Parts for robot laser welding, up to 1,000 × 700 mm at the base and 250 kg, are clamped to this top. It takes standard clamps with 28 mm shanks on a 100 mm grid. From its centre, four legs of 80 mm square tube stand at ±450 mm lengthways and ±300 mm across, joined by rails 40 mm wide on the same lines; top and frame become one rigid piece. No clamp hole may be blocked from below. The surface must be flat when the frame is finished, and must stand spatter and scraping. It should sag less than 0.1 mm under the full load. Twelve a year.

Flatness after joining decides the order of work. The top is laser cut from 25 mm S235 plate and welded to its frame. Only then is it ground to 24.5 mm and its grid milled to size. Finished first, it would be pulled out of true by the welds.

At 1,200 × 800 mm it carries the largest part whole. Set into one corner, that part leaves a row of bores free along two sides for clamps. The grid has 11 × 8 = 88 bores of 28 mm. Lengthways they lie on whole hundreds and across on the fifties. Each leg then falls between four bores, and the rails pass 16 mm clear of them, so every hole stays open below.

Between the long rails, 600 mm apart, 2,500 N along the middle bends the plate, less one row of bores, by about 0.05 mm, at 4 MPa. For grinding, the frame is clamped to the machine's table by the feet of its legs, since screw heads would stand in the wheel's way. While the grid is milled, M6 screws through four 8 mm holes near the corners also hold the top down to posts on that table. It is blackened, not painted, because paint would burn and spoil the flat face.

The model, in CadQuery:

```python
"""Table top."""

import cadquery as cq

TOOLING_D = 8
GRID = 100
GRID_HOLE = 28
TABLE_L = 1200
TABLE_W = 800
TABLE_T = 24.5

TABLE_GRID = [(GRID * i, GRID * (j + 0.5)) for i in range(-5, 6) for j in range(-4, 4)]  # all lie clear of legs and aprons
TOOLING = [(x, y) for x in (-550, 550) for y in (-300, 300)]

result = (
    cq.Workplane("XY")
    .box(TABLE_L, TABLE_W, TABLE_T, centered=(True, True, False))
    .edges("|Z")
    .fillet(10)
    .faces(">Z")
    .workplane()
    .pushPoints(TABLE_GRID)
    .hole(GRID_HOLE)
    .faces(">Z")
    .workplane()
    .pushPoints(TOOLING)
    .hole(TOOLING_D)
)
```
